We need the foot of a bench-mounted robot arm, 5,000 a year. Heights are from the bench.

- Bench: four M8 screws at 45° and two 8 mm pins at 0° and 180°, all on a 170 mm circle. The screws are tightened from above.
- First joint: its connection plane is at 93.7 mm. Sixteen face teeth, 105 to 124 mm across, reach 1.2 mm below it with 30° flanks and 1 mm tips. The tooth at 0° has a 4 mm tip and a 3 mm pin, 4.5 mm proud, on a 111 mm circle.
- A clamp grips a 124 mm ridge, necked to 117 mm by a 30° flank that starts 2.5 mm below the plane. A rubber ring, 150 mm across, covers 7 mm below the plane.
- Cable: M20 × 1.5 socket, 25 mm shoulder, at 90° and 42 mm up. Inside, the wires need a tie point and an M4 earth screw.

It bears 330 N m, twisting or tilting, and 450 N of weight. IP54.

Tilting decides the form: a 190 mm foot under a cone that narrows to the joint's 150 mm. At 330 N m the two far screws pull with about 1 kN each.

The base is forged in 6061-T6, then turned, milled and anodised. At 5,000 a year a die pays, and wrought metal suits the clamp ridge and teeth. The hollow underneath has 5° of draft.

Four V-shaped notches open upward over the screws, so a key comes straight down. Heads sit in 8.5 mm counterbores on 19 mm of metal, and at least 11 mm of wall stays between them and the hollow.

The tooth hollows are deeper than the teeth, so only flanks bear. The wide one has 1 mm extra width and leaves location to the other fifteen.

The socket's spot face lies 84 mm from the axis, with nearly 20 mm of thread behind it. An inner ledge takes the earth screw on top and the tie point below. Anodising insulates, so the earth screw's thread and its seat on the ledge are masked and stay bare. A 4.5 mm recess underneath has six M3 threads for a sealed cover.

CAD program (FreeCAD, mm):

```python
"""Base."""

import math
import FreeCAD as App
import Part
from FreeCAD import Vector

SHOULDER_HEIGHT = 180.7
LEAD = 0.5  # lead-in chamfer
EDGE = 0.3  # turned edges that a hand meets are broken by so much
PITCH = {3: 0.5, 4: 0.7, 5: 0.8, 6: 1, 8: 1.25}
CLEAR = {3: 3.4, 4: 4.5, 5: 5.5, 8: 8.5}
HEAD = {3: 5.5, 4: 7, 5: 8.5, 8: 13}
FLANK = 30  # of ridges and face teeth
RIDGE_IN, RIDGE_HIGH, RIDGE_HALF, NECK_WALL, NECK_FILLET = 13, 3.5, 2.5, 6, 1.2
TOOTH_TIP, HOLLOW_FACE, TOOTH_ROOT = -1.2, 0.5, 0.8
TOOTH_FLAT = 1
INDEX_HOLLOW = 5  # the wide tooth's flanks stand 0.25 clear, so that only the evenly spaced, like teeth bear
INDEX_PIN, INDEX_PROUD = (3, 10), 4.5  # in the wide tooth: turned wrongly, the ridges stand too far apart for the clamp
POST_STUD = 6
FOOT_R, FOOT_HIGH, CONE_TOP = 95, 25, 84
FOOT_BOLT_R, NOTCH_FLOOR, NOTCH_R, NOTCH_OPEN, BOLT_SINK = 85, 27.5, 7.5, 55, 8.5
BELL_R, BELL_HIGH, BELL_DRAFT = 68, 66, 5
LEDGE_R, LEDGE_Z, EARTH_R, EARTH_ANGLE = 41, 81, 46, 150  # carries the earth screw
MOUNT_SEAT = 70.8
MOUNT_SPOT = (7, 2)
COVER_R = 77
COVER_SINK = 4.5
COVER_BOLT_R = 72
COVER_SCREWS = 6
SOCKET_Z = 42
SOCKET_FACE = 84
SOCKET_THREAD = 20
SOCKET_SPOT = 27

# the large joint
R = 75
OUT = 87  # to the middle of the flat ring at the output
BAND = 14
TEETH = 16
HALF = BAND / 2
RIDGE_R = R - RIDGE_IN
NECK_R = RIDGE_R - RIDGE_HIGH
MOUTH_R = NECK_R - NECK_WALL


def tan(degrees):
    return math.tan(math.radians(degrees))


def polar(radius, degrees, z=0.0):
    return Vector(radius * math.cos(math.radians(degrees)), radius * math.sin(math.radians(degrees)), z)


def spaced(count):
    """Even angles, half a pitch off +x."""
    return [(k + 0.5) * 360 / count for k in range(count)]


BASE_TOP = SHOULDER_HEIGHT - OUT
RIDGE_ROOT = RIDGE_HALF + RIDGE_HIGH * tan(FLANK)
ORIGIN, UP, DOWN = Vector(0, 0, 0), Vector(0, 0, 1), Vector(0, 0, -1)


def bore(at, along, d, depth, thread=0, fine=0, sink=None):
    """A drilled hole. With thread it is tapped so deep, d being the thread's size; sink is a counterbore's diameter and depth."""
    core = d - (fine or PITCH[d]) if thread else d
    tools = [Part.makeCylinder(core / 2, depth, at, along)]
    if thread:
        tools.append(Part.makeCylinder(d / 2, thread, at, along))
    if sink:
        tools.append(Part.makeCylinder(sink[0] / 2, sink[1] + 0.6, at - along * 0.6, along))
    return tools


def base_profile():
    bell_top = BELL_R - BELL_HIGH * tan(BELL_DRAFT)
    ring = BASE_TOP - HALF
    outside = [
        (BELL_R - COVER_SINK * tan(BELL_DRAFT), COVER_SINK),
        (COVER_R, COVER_SINK),
        (COVER_R, LEAD),
        (COVER_R + LEAD, 0),
        (FOOT_R - LEAD, 0),
        (FOOT_R, LEAD),
        (FOOT_R, FOOT_HIGH),
        (R, CONE_TOP),
        (R, ring - EDGE),
        (R - EDGE, ring),
        (NECK_R + NECK_FILLET, ring),
    ]
    # the clamp ridge, then down the bore
    inside = [
        (NECK_R, ring + NECK_FILLET),
        (NECK_R, BASE_TOP - RIDGE_ROOT),
        (RIDGE_R, BASE_TOP - RIDGE_HALF),
        (RIDGE_R, BASE_TOP + HOLLOW_FACE),
        (MOUTH_R, BASE_TOP + HOLLOW_FACE),
        (MOUTH_R, LEDGE_Z + 1),
        (MOUTH_R - 1, LEDGE_Z),
        (LEDGE_R + LEAD, LEDGE_Z),
        (LEDGE_R, LEDGE_Z - LEAD),
        (LEDGE_R, BELL_HIGH + 5),
        (bell_top, BELL_HIGH),
        outside[0],
    ]
    outside = [Vector(r, 0, z) for r, z in outside]
    inside = [Vector(r, 0, z) for r, z in inside]
    reach = NECK_FILLET * (1 - math.sqrt(0.5))
    neck = Part.Arc(outside[-1], Vector(NECK_R + reach, 0, ring + reach), inside[0]).toShape()
    return Part.Face(Part.Wire(Part.makePolygon(outside).Edges + [neck] + Part.makePolygon(inside).Edges))


def tooth_wedges():
    """The hollows that take the face teeth. They are deeper than the teeth, so that only the flanks bear."""
    floor, top = TOOTH_TIP - TOOTH_FLAT / 2 * tan(FLANK), TOOTH_ROOT + 0.1
    run = (top - floor) / tan(FLANK)
    wedges = []
    for k in range(TEETH):
        # the first is the wider indexing tooth
        half = 0 if k else (INDEX_HOLLOW - TOOTH_FLAT) / 2
        vee = [(-half - run, top)] + ([(-half, floor)] if half else []) + [(half, floor), (half + run, top)]
        points = [Vector(MOUTH_R - 1.5, y, BASE_TOP + z) for y, z in vee]
        wedge = Part.Face(Part.makePolygon(points + points[:1])).extrude(Vector(RIDGE_R - MOUTH_R + 2.5, 0, 0))
        wedges.append(wedge.rotated(ORIGIN, UP, k * 360 / TEETH))
    return wedges


def foot_notches():
    apex = -NOTCH_R / math.sin(math.radians(NOTCH_OPEN))
    x, y = apex + 25, 25 * tan(NOTCH_OPEN)
    start = polar(NOTCH_R, 90 + NOTCH_OPEN)
    end = polar(NOTCH_R, -90 - NOTCH_OPEN)
    arc = Part.Arc(start, Vector(-NOTCH_R, 0, 0), end).toShape()
    sides = Part.makePolygon([end, Vector(x, -y, 0), Vector(x, y, 0), start])
    notch = Part.Face(Part.Wire([arc] + sides.Edges)).extrude(Vector(0, 0, BASE_TOP))
    notch = notch.translated(Vector(FOOT_BOLT_R, 0, NOTCH_FLOOR))
    return [notch.rotated(ORIGIN, UP, a) for a in spaced(4)]


def cover_bores():
    return [tool for a in spaced(COVER_SCREWS) for tool in bore(polar(COVER_BOLT_R, a, COVER_SINK), UP, 3, 9, thread=7.5)]


def foot_bores():
    return [tool for a in spaced(4) for tool in bore(polar(FOOT_BOLT_R, a, NOTCH_FLOOR), DOWN, CLEAR[8], NOTCH_FLOOR, sink=(HEAD[8] + 1, BOLT_SINK))]


def dowel_bores():
    return [tool for a in (0, 180) for tool in bore(polar(FOOT_BOLT_R, a), UP, 8, 10)]


def base_socket_bore():
    sink = FOOT_R - SOCKET_FACE
    return bore(Vector(0, FOOT_R, SOCKET_Z), Vector(0, -1, 0), SOCKET_THREAD, sink + 29, thread=sink + 26, fine=1.5, sink=(SOCKET_SPOT, sink))


def mount_bore():
    return bore(Vector(0, EARTH_R, MOUNT_SEAT - MOUNT_SPOT[1]), UP, 3, MOUNT_SPOT[1] + POST_STUD + 2, thread=MOUNT_SPOT[1] + POST_STUD + 1, sink=MOUNT_SPOT)


def base_top_bores():
    index_hole = bore(Vector(NECK_R - NECK_WALL / 2, 0, BASE_TOP + TOOTH_TIP), DOWN, CLEAR[INDEX_PIN[0]], INDEX_PROUD + 0.7)
    return index_hole + bore(polar(EARTH_R, EARTH_ANGLE, LEDGE_Z), DOWN, 4, 12, thread=9)


base = base_profile().revolve(ORIGIN, UP, 360)
base = base.cut(tooth_wedges())
base = base.cut(foot_notches())
base = base.cut(foot_bores() + base_top_bores() + dowel_bores() + cover_bores() + base_socket_bore() + mount_bore())

result = base.removeSplitter()
Part.show(result)
```
